- Takes an actuator's force into the middle of a square lifting frame.
- Datum: the frame's centre, z = 0 at its top face.
- Frame: steel tubes 50 wide and 25 high. The two that hold this part have inner faces 110 mm either side of the centre.
- Two actuator lugs, each 30 wide and 5 thick, are welded underneath, with inner faces 19 apart. They stand at 45 degrees to this part.
- Two ribs, 50 wide and 25 high, butt on its sides at the middle.
- Load: 1,200 N up or down at the centre.
- Room above: 60 mm.
- Two a year; dry interior.

The lugs set the width. They stand askew, and their outer corners lie (15 + 14.5) / √2 = 20.9 mm from the beam's middle line. A tube 50 wide has 22.5 mm of flat on each side of that line, so both lugs sit fully on it. A 25 mm tube would leave them hanging over.

The beam is therefore mild steel tube, 50 × 25 × 1.5, laid flat and sawn square to 220 mm between the frame's inner faces. Its 25 mm height keeps it flush with frame and ribs.

Taken as simply supported, without help from the ribs, it sees 1,200 × 220 / 4 = 66 N m, or 35 MPa. A 3 mm vent in the underside, 62.5 mm from the middle, lets the air out while the ends are welded shut.

CAD program (CadQuery, mm):

```python
"""Head beam. It lies along X about the tube's own middle, so its top face, the brief's z = 0, is at z = 12.5 here."""

import cadquery as cq

TUBE, DEEP, TUBE_R = 25, 50, 2.5
WALL = 1.5
HALF = TUBE / 2
VENT = 3  # lets the air out of a tube that is welded shut
HEAD_SIDE = 320

length = HEAD_SIDE - 2 * DEEP

bore = (
    cq.Workplane("XY")
    .box(length, DEEP - 2 * WALL, TUBE - 2 * WALL)
    .edges("|X")
    .fillet(TUBE_R - WALL)
)
vent = cq.Workplane("XY", origin=(DEEP + HALF, 0, 0)).circle(VENT / 2).extrude(-DEEP)

result = (
    cq.Workplane("XY")
    .box(length, DEEP, TUBE)
    .edges("|X")
    .fillet(TUBE_R)
    .cut(bore)
    .cut(vent)
)
```
